Each end of an underwater vehicle's main tube is closed by a clear dome, and a ring has to join the two. The same ring serves both ends. In front it carries the camera unit, at the rear the heat sink with the boards, each under 0.5 kg.

Datum: tube end face and axis, outward positive.

- Tube: 101.6 mm outside, 95.4 mm seal bore, mouth opened to 96.8 mm.
- Dome: its flat foot sits at +3.2 mm, 101.6 mm outside; its seal bore is 87.15 mm, 9.8 mm deep from the foot.
- Camera or sink: bolts to a face at −9 or −13 mm, with M3 screws at x ±10, y ±32.5 mm. The camera takes all four, the sink only the lower two.
- A 3.1 mm notch in the tube's end, at the top, sets the angle.

Cables and plugs must pass through the middle, at least 50 mm high. Pressure is 30 bar outside. Make 800 a year.

The ring is turned from thick 6061-T6 tube, which wastes less than bar, and hard anodised. A 3.2 mm flange sits between tube and dome. At 30 bar the dome presses on it with π/4 × 101.6² × 3 = 24 kN. Over the contact with the tube's end that is about 37 MPa, so the flange can be plain.

Behind the flange a 95.3 mm spigot goes 13 mm into the tube. In front an 87 mm nose enters the dome. Each has one 3.6 mm O-ring groove, sized to squeeze a 2.62 mm cord by a little over 20 %.

The bore is 78 mm. At the inner end I leave a 4 mm web and mill a window 56 mm high through it. This leaves a solid segment above and below for the M3 holes, and an opening wide enough for plugs. A 2.9 mm radial hole at the flange's root holds a dowel, which drops into the tube's notch and sets the camera or boards level.

CAD program (FreeCAD, mm):

```python
"""Hull ring."""

import FreeCAD as App
import Part
from FreeCAD import Vector
from math import hypot

SIDES = (-1, 1)


def turned(outside, inside):
    """A round piece from its corners (z, diameter, chamfer), both lists with z rising."""
    lines = []
    for corners, toward in ((outside, -1), (inside, 1)):
        corners, line = [(*c, 0)[:3] for c in corners], []
        for k, (z, d, bevel) in enumerate(corners):
            if not bevel:
                line.append((z, d))
                continue
            for n in (k - 1, k + 1):
                zn, dn = corners[n][:2] if 0 <= n < len(corners) else (z, d + toward)
                share = bevel / hypot(zn - z, (dn - d) / 2)
                line.append((z + (zn - z) * share, d + (dn - d) * share))
        lines.append(line)
    return lines


def half_section(piece):
    """The face that is revolved."""
    outside, inside = piece
    points = [Vector(d / 2, 0, z) for z, d in outside + inside[::-1]]
    return Part.Face(Part.makePolygon(points + points[:1]))


def groove(z, width, d, root):
    return [(z, d), (z, root), (z + width, root), (z + width, d)]


def holes(d, places, along, depth):
    return [Part.makeCylinder(d / 2, depth, Vector(*at), along) for at in places]


Y = Vector(0, 1, 0)
Z = Vector(0, 0, 1)
HULL_D = 101.6
HULL_SEAL = 95.4
RING_PIN_L = 5
RING_PIN_R = 45.5
RING_PIN_HOLE = 2.9
RING_FLANGE, RING_SPIGOT, RING_NOSE, RING_BORE, RING_WEB, RING_WINDOW = 3.2, 13, 87, 78, 4, 56
RING_GROOVES = [(-8.8, 3.6, HULL_SEAL - 0.1, 91.3), (4.7, 3.6, RING_NOSE, 83)]
HULL_RING = turned([(-RING_SPIGOT, HULL_SEAL - 0.1, 0.6), *groove(*RING_GROOVES[0]), (0, HULL_SEAL - 0.1), (0, HULL_D, 0.3), (RING_FLANGE, HULL_D, 0.3),
                    (RING_FLANGE, RING_NOSE), *groove(*RING_GROOVES[1]), (10.4, RING_NOSE, 0.6)],
                   [(-RING_SPIGOT, RING_WINDOW - 2), (RING_WEB - RING_SPIGOT, RING_WINDOW - 2), (RING_WEB - RING_SPIGOT, RING_BORE), *groove(-6.5, 7, RING_BORE, 86), (10.4, RING_BORE, 0.5)])
WEB_X, WEB_Z, WEB_HOLE = 10, 32.5, 3.6
WEB_HOLES = [(s * WEB_X, t * WEB_Z) for t in SIDES for s in SIDES]

ring = half_section(HULL_RING).revolve(Vector(0, 0, 0), Z, 360)

# the quarter turn puts the cylinder's seam outside the window
window = Part.makeCylinder(RING_BORE / 2 - 0.5, RING_WEB, Vector(0, 0, -RING_SPIGOT)).rotated(Vector(0, 0, 0), Z, 90)
window = window.common(Part.makeBox(RING_BORE, RING_WINDOW, RING_WEB, Vector(-RING_BORE / 2, -RING_WINDOW / 2, -RING_SPIGOT))).Solids[0]
corners = [e for e in window.Edges if e.BoundBox.ZLength > RING_WEB / 2 and abs(e.CenterOfMass.y) > 1]
window = window.makeFillet(7, corners)

ring = ring.cut(window)
ring = ring.cut(holes(WEB_HOLE, [(x, y, -RING_SPIGOT) for x, y in WEB_HOLES], Z, RING_WEB))
ring = ring.cut(holes(RING_PIN_HOLE, [(0, RING_PIN_R, 0)], Y, 2 * RING_PIN_L))

result = ring.removeSplitter()
Part.show(result)
```
